- In a laboratory shaker, each of four small cranks runs in two ball bearings in a cast-iron well. This part clamps their outer rings, and the spacer tube between them, so that nothing can move endwise.
- Datum: the well's axis, at the top of the upper bearing (26 mm outside diameter). Heights go up from there.
- The well: 26 mm bore up to 2 mm, M28 x 1 thread from 4 to 12 mm, rim at 12 mm, 38 mm across.
- Touch the bearing only outside 22 mm diameter.
- The crank's 15 mm collar turns in the middle. A cross hole in it starts at 19 mm and must stay within reach.
- Load: the tray's tilting gives 543 x 72.5 / 200 = 197 N endwise, reversing up to 42 times a second.
- Condensation possible; 4 to 40 °C.
- 8,000 needed yearly.

The bearing lies below the end of the thread, so the ring has a plain nose, 5 mm long and 25.6 mm across. It enters the 26 mm bore with 0.2 mm to spare all round and presses on the outer ring alone. The 22 mm bore leaves 3.5 mm round the turning collar.

Above the nose, the M28 x 1 thread engages over 7 mm, ample for 197 N. Threadlocker keeps it from working loose under the reversing load.

The hexagon starts at 14 mm, 2 mm above the well's rim. If it touched the rim first, the bearings would stay loose. It is 4 mm high, so the ring ends at 18 mm and leaves the crank's cross hole free.

Between thread and hexagon, from 12 to 14 mm, the ring has a groove 26.4 mm across, just below the thread's root of 26.8 mm. If the 28 mm cylinder ran right up to the hexagon, the thread would need about these last 2 mm, from the rim up, to run out. Each bearing may be 0.12 mm narrow, so the ring must be able to go 0.24 mm deeper; there the run-out could jam in the well's thread and leave the bearings loose. The groove leaves a wall of 2.2 mm round the bore, more than the nose's 1.8 mm.

I turn the ring from 30 mm hexagon bar in free-cutting steel: the bar brings the spanner flats with it, and only nose, thread, groove and bore are cut. The finish is black.

The part in build123d (millimetres):

```python
"""Lock ring. Clamps an idler's outer rings and their spacer in the well; it is fitted with threadlocker."""

from build123d import *

IDLER_BEARING = (10, 26, 8)
IDLER_SPAN = 48
RING_THREAD = 28
RING_FLATS = 30
RING_NOSE = 5
RING_RIM = 12  # the well's rim
RING_NECK = 14
RING_GROOVE = 26.4  # across; the thread runs out in it, between rim and hexagon
RING_H = 18
IDLER_SPACER = (22, 25, IDLER_SPAN - IDLER_BEARING[2])


def outline(*corners):
    """A face through (x, y) corners, anticlockwise; a third number rounds its corner."""
    face = Face(Wire.make_polygon([c[:2] for c in corners]))
    for x, y, r in (c for c in corners if len(c) == 3):
        face = face.fillet_2d(r, [face.vertices().sort_by_distance((x, y, 0))[0]])
    return face


def section(*corners):
    """An outline of (radius, height) corners, to be revolved about z."""
    return Plane.XZ * outline(*corners)


def round_bar(profile):
    """The solid inside a turned profile that runs from the bottom up."""
    return Solid.revolve(section((0, profile[0][1]), *profile, (0, profile[-1][1])), 360, Axis.Z)


def ring_profile():
    r, nose = RING_THREAD / 2, IDLER_BEARING[1] / 2 - 0.2
    return [(nose, 0), (nose, RING_NOSE), (r - 0.7, RING_NOSE), (r, RING_NOSE + 0.7), (r, RING_RIM),
            (RING_GROOVE / 2, RING_RIM), (RING_GROOVE / 2, RING_NECK)]


with BuildPart() as ring:
    add(round_bar(ring_profile()))
    with BuildSketch(Plane.XY.offset(RING_NECK)):
        RegularPolygon(RING_FLATS / 2, 6, major_radius=False)
    extrude(amount=RING_H - RING_NECK)
    Hole(IDLER_SPACER[0] / 2)

result = ring.part
```
